A toy kitten needs two clear, bulging eyes that a three-year-old cannot pick out or push in. Distances count from the centre of the eyeball, along its axis.

The face has a round socket of 12.38 mm radius, open to the front. Inside the face's wall it widens to 25.2 mm across at a seat 4.5 mm behind the centre; the room behind the seat is 27.4 mm across. Behind the lens comes a dark iris, a dome of 11 mm radius with a flat flange 27 mm across. The front of that flange lies 5.7 mm behind the centre, and a screwed-down circuit board backs it. Light from an LED must pass through. The toy is dropped from 850 mm. Each year takes 200,000 lenses.

The lens goes in from behind and is wider than its socket, so it cannot come out to the front. A 27 mm flange laps the seat by about 0.9 mm all round. It is 1.2 mm thick and just fills the space between the seat and the iris, so the board clamps the stack without glue or clips.

The visible part is a half ball of 12.3 mm radius, which leaves 0.08 mm in the socket: no edge for a fingernail. A 1.2 mm wall leaves 0.1 mm over the iris.

Polycarbonate is clear and does not splinter when the toy falls on its face. Behind the ball the skirt widens by 0.6°, so the cup leaves a plain two-part mould. Parting line and gate lie at the flange, where nobody sees them.

The part in OpenSCAD (millimetres):

```openscad
// Eye lens.

$fn = 96;

DRAFT = 0.6;
EYE_AT = [20, 0, 30.5];
EYE = 12.3;
EYE_WALL = 1.2;
EYE_FLANGE = 13.5;
EYE_SEAT = 26;

radius = EYE;
skirt = EYE_AT[2] - EYE_SEAT + EYE_WALL;

// A half ball on a slightly tapering skirt.
module ball_cap(radius, skirt) {
    rotate_extrude()
        polygon(concat(
            [for (a = [0 : 360 / $fn : 90]) radius * [cos(a), sin(a)]],
            [[0, -skirt], [radius + skirt * tan(DRAFT), -skirt]]
        ));
}

difference() {
    union() {
        ball_cap(radius, skirt);
        translate([0, 0, -skirt])
            cylinder(r = EYE_FLANGE, h = EYE_WALL);
    }
    ball_cap(radius - EYE_WALL, skirt + 1);
}
```
